A 25 kg underwater vehicle stands on the pool deck on four of these, one at each end of its two side panels. Take y from the vehicle's middle and z from the deck: the panel's flat outer face starts at z = 71 mm, and two M5 threads behind it, reached through the panel, lie at y = 172 and 194, z = 86. Two things stand on the same face: a screw head 9.5 mm across at y = 228, z = 86, and an 8 mm thick hull retainer whose lower corner is at y = 195, z = 123 and which extends up and toward the middle, where its lower edge bows down to z = 113 at y = 135. If the vehicle is set down on one corner, a single leg takes 250 N. Four are needed a year, for wet use.

At four pieces, a printed PETG leg needs no tooling and won't corrode or scratch the deck. It is an 18 mm thick flat truss, printed solid on its side, so the struts run along the layers.

The outer edge stops at y = 221, 2 mm short of the screw head. The upper edge slopes from z = 138 down to 90 and passes just under the retainer's corner. The foot is 30 mm long.

Three windows leave struts of 5 mm or more. Set down on one corner, the vehicle stands on the foot's outermost corner, off the middle of the 5 mm outer strut by 2.5 mm along the panel and by 9 mm across the leg's thickness. Even if that strut took everything, its stress would be 250 / (5 x 18) = 2.8 MPa from the push, and 250 x 2.5 / (18 x 5 x 5 / 6) = 8.3 MPa and 250 x 9 / (5 x 18 x 18 / 6) = 8.3 MPa from bending the two ways, together 19 MPa, under half of the 45 MPa or so at which PETG yields. That corner pushes up 18 mm outside the panel's face, which tips the leg's top inward. That top bears on the panel 52 mm above the screws, with only 250 x 18 / 52 = 87 N. A 17 mm high band between two windows holds the two 5.5 mm screw holes.

The model, in build123d:

```python
"""Leg, drawn lying on its side: x is the brief's y, y is the brief's z, and z = 0 is the middle of its thickness."""

from build123d import *

CLEAR = {3: 3.4, 4: 4.5, 5: 5.5}
ROD_Y = 228
ROD_LOW = 86
GUSSET_SCREWS = (34, 56)
LEG_T = 18
LEG_OUTLINE = [(221, 0), (221, 138), (213, 138), (159, 90), (159, 82), (191, 0)]
LEG_WINDOWS = [[(213, 130), (213, 94), (173, 94)], [(211, 77), (167, 77), (177, 53)], [(216, 72), (180, 46), (195, 6), (216, 6)]]


def opening(face, web, radius):
    """What is left of a cell when half a web is taken off all round, with round corners."""
    return Face(face.outer_wire().offset_2d(-web / 2 - radius, kind=Kind.INTERSECTION).offset_2d(radius))


def polygon(points):
    return Face(Wire.make_polygon(points))


with BuildPart() as leg:
    with BuildSketch():
        Polygon(*LEG_OUTLINE, align=None)
        add([opening(polygon(points), 0, 1) for points in LEG_WINDOWS], mode=Mode.SUBTRACT)
        with Locations([(ROD_Y - u, ROD_LOW) for u in GUSSET_SCREWS]):
            Circle(CLEAR[5] / 2, mode=Mode.SUBTRACT)
    extrude(amount=LEG_T / 2, both=True)

result = leg.part
```
